Inside a lifter's beam, a steel tube 80 mm square with a 6 mm wall slides in a sleeve 83 mm square inside, with 3.5 mm inner corner radii. A pair of these guides on the tube's inner end holds a roller between them and takes over from it under load.

Datum: tube axis and tube end face.

- Roller: polyurethane, 50 mm diameter, hub 54 mm long, on a 12 mm pin. Pin centre 21 mm beyond the tube end, 17.1 mm above the axis.
- Sleeve ceiling: 41.5 mm above the axis.
- Nothing may reach more than 49 mm beyond the tube end.

Empty, the roller alone should touch. Under a sheet each guide presses upward with 5.4 kN, and up to twice that in a proof test; the tube stands still then. 240 a year.

The guide has to stay clear while the tube rolls and bear hard when it is loaded. Its top is therefore 41 mm above the axis, 0.5 mm under the ceiling. Empty, the roller's tyre is already squeezed by 0.6 mm; under a sheet it gives another 0.5 mm, then steel meets steel.

It is cut by laser from 10 mm S355 and welded to the tube's end face. With the pair's outer faces 75 mm apart, each guide bears on the ceiling's flat right beside the corner, where the sleeve's wall is stiff. The roller's hub keeps 1 mm of play between them.

At 46 mm long the guide ends level with the roller. The load may act 40 mm from the weld: in the test, 432 N m on a section 10 × 75 mm gives 46 MPa.

The weld is the weaker place. The guide stands partly over the tube's hollow and covers only 3.5 mm of its side wall, which leaves a 2.5 mm ledge outside for a fillet of 1.8 mm throat. The tube's corners are rounded by 12 mm, so the ledge has its full width over 56 mm only. Alone, over that length, the fillet would see 459 MPa in bending and 107 MPa in shear, 471 MPa together, where about 250 MPa is allowed. The bead must therefore run on across the guide's top and bottom, with a 2 mm throat, and stay below the bearing face: bending then falls to 196 MPa, and the whole to 223 MPa.

Ramps 6 mm long and 2 mm deep lead it into the sleeve. The pin hole is reamed through both guides after welding, for a press fit in line.

CAD program (build123d, mm):

```python
"""Tail guide. One of two steel shoes on the tube's inner end, with the tail roller between them. Its ramps lead it into the sleeve.

The origin is level with the tube's axis at the guide's free end; X runs to the tube's end face at 46, Y points up."""

from build123d import *

STROKE = 923  # of the sliding tube
SLEEVE = (90, 3.5, 7)
AXLE_D = 12
PRESS = 0.02
TAIL_GUIDE_L = 46
TAIL_GUIDE_T = 10
TAIL_GUIDE_BOTTOM = -36
TAIL_RAMP = (6, 2)
TAIL_GAP = 0.5
TYRE_D = 50
TYRE_SQUEEZE = 0.6
CEILING = SLEEVE[0] / 2 - SLEEVE[1]
TAIL_END = STROKE + 3  # from the beam's middle to the guide's free end with the tube out; drawn in, 3 is left
TYRE_X, TYRE_Z = TAIL_END + TYRE_D / 2, CEILING + TYRE_SQUEEZE - TYRE_D / 2

top, (run, drop) = CEILING - TAIL_GAP, TAIL_RAMP
with BuildPart() as guide:
    with BuildSketch():
        Polygon((0, TAIL_GUIDE_BOTTOM + drop), (run, TAIL_GUIDE_BOTTOM), (TAIL_GUIDE_L, TAIL_GUIDE_BOTTOM), (TAIL_GUIDE_L, top - drop), (TAIL_GUIDE_L - drop, top),
                (run, top), (0, top - drop), align=None)
        with Locations((TYRE_X - TAIL_END, TYRE_Z)):
            Circle((AXLE_D - PRESS) / 2, mode=Mode.SUBTRACT)
    extrude(amount=TAIL_GUIDE_T)

result = guide.part
```
